Two small ball bearings carry a gear shaft in a robot's wrist, and something has to keep their outer rings apart.
- Bearings: 10 × 22 × 6, in one bore of 21.99.
- The first ring rests on a shoulder, and the second is held by a snap ring. From shoulder to snap ring groove is 27.
- The inner rings, up to 14 across, turn with the 10 mm shaft and mustn't be touched.
- Thrust from the bevel gear: about 100 N at peak.
- It drops in by hand between the two bearings, and runs in grease.
- We make 3,000 robots a year, with one in each.

The length follows from the stack: 27 − 2 × 6 = 15. The outside is 21.95, which slips into the 21.99 bore by hand and still stays central.

The bore is the free choice. At 18 it keeps 2 clear of the turning inner rings all round, and leaves a 2 mm wall on the outer ones. The end face is π/4 × (21.95² − 18²) = 124 mm², so 100 N of thrust makes less than 1 MPa. Strength decides nothing.

That leaves the cost of cutting. Free-cutting steel 11SMnPb30 is turned, bored and parted from bar in one go, and tumbling takes off the burrs that would tilt a bearing. In grease it needs no coating.

The part in CadQuery (millimetres):

```python
"""Bearing spacer."""

import cadquery as cq

PLAY = 0.04  # off a pilot that slips into its seat
TIGHT = 0.01  # off a seat into which a bearing is pressed, K7, or on a shaft, k5

TRANSFER_BEARING = (10, 22, 6)
TRANSFER_BEARINGS = (22, 43)

result = (
    cq.Workplane("XY")
    .circle((TRANSFER_BEARING[1] - TIGHT - PLAY) / 2)
    .circle(18 / 2)
    .extrude(TRANSFER_BEARINGS[1] - TRANSFER_BEARINGS[0] - TRANSFER_BEARING[2])
)
```
